This part lines the upright wall of an oval lens case, so that a 400 g lens unit, 60 mm wide, never rubs on board or metal.

It fits a bore of 32.5 mm radius about two end centres 55 mm apart. Measured from the case's underside, the floor's surface is at 4.5 mm and a collar begins at 47 mm. The collar's inner face, at radius 30.5 mm, is meant to set the width of the room.

Metal stands off the bore and must be covered. Washers of 7 mm with rivet tails, up to 1 mm high, sit at the rear, 8.5 mm either side of the middle and 41.5 mm up, and at each end, 18 degrees either side of the long axis, 13 and 43 mm up. A flat disc, 11 mm wide and 0.6 mm high, sits at the front middle, 36 mm up. Dry inside. Quantity: 5,000 a year.

Felt suits this: it is soft on lens caps and can be rubbed down over lumps. At 1.5 mm it is thicker than the tallest rivet tail by 0.5 mm, and its face lies at 31 mm radius, 0.5 mm behind the collar's, so the collar still sets the width, provided that the felt is rubbed down to about 1 mm over the rivet tails and 1.4 mm over the flat disc.

The piece is a plain strip 42.5 mm tall that fills the wall from floor to collar, with both edges butted against their neighbours. It is cut on a steel-rule die and wrapped on an oval mandrel. It has no holes, because its job is to hide the hardware.

The ends butt at the rear, 22 mm from the middle. The nearest washer edge there is 12 mm from the middle, so no lump pushes the joint open.

CAD program (CadQuery, mm):

```python
"""Body lining."""

import cadquery as cq

SPAN = 55
RADIUS = 35
JOINT = 53  # where the lid lands on the body
SEAM = 0.25  # gap of a butt seam
LINING_SEAM = (-22, -1)
HIDE = 1.5
CARD, BOARD = 1, 2  # millboard
FELT = 1
THICK_FELT = 1.5
NECK_LAP = 6
CORE_R = RADIUS - HIDE
BORE_R = CORE_R - CARD
FLOOR = HIDE + BOARD
BODY_LINING = (BORE_R, THICK_FELT, FLOOR + FELT, JOINT - NECK_LAP, LINING_SEAM)


def oval(r, z0, z1):
    return (
        cq.Workplane("XY", origin=(0, 0, z0))
        .slot2D(SPAN + 2 * r, 2 * r)
        .extrude(z1 - z0)
    )


def sleeve(r, thick, z0, z1, seam):
    """A strip wrapped round the oval, its ends butted."""
    gap = cq.Workplane("XY", origin=(seam[0], seam[1] * r, z0)).box(
        SEAM, r, z1 - z0, centered=(True, True, False)
    )
    return oval(r, z0, z1).cut(oval(r - thick, z0, z1)).cut(gap)


result = sleeve(*BODY_LINING)
```
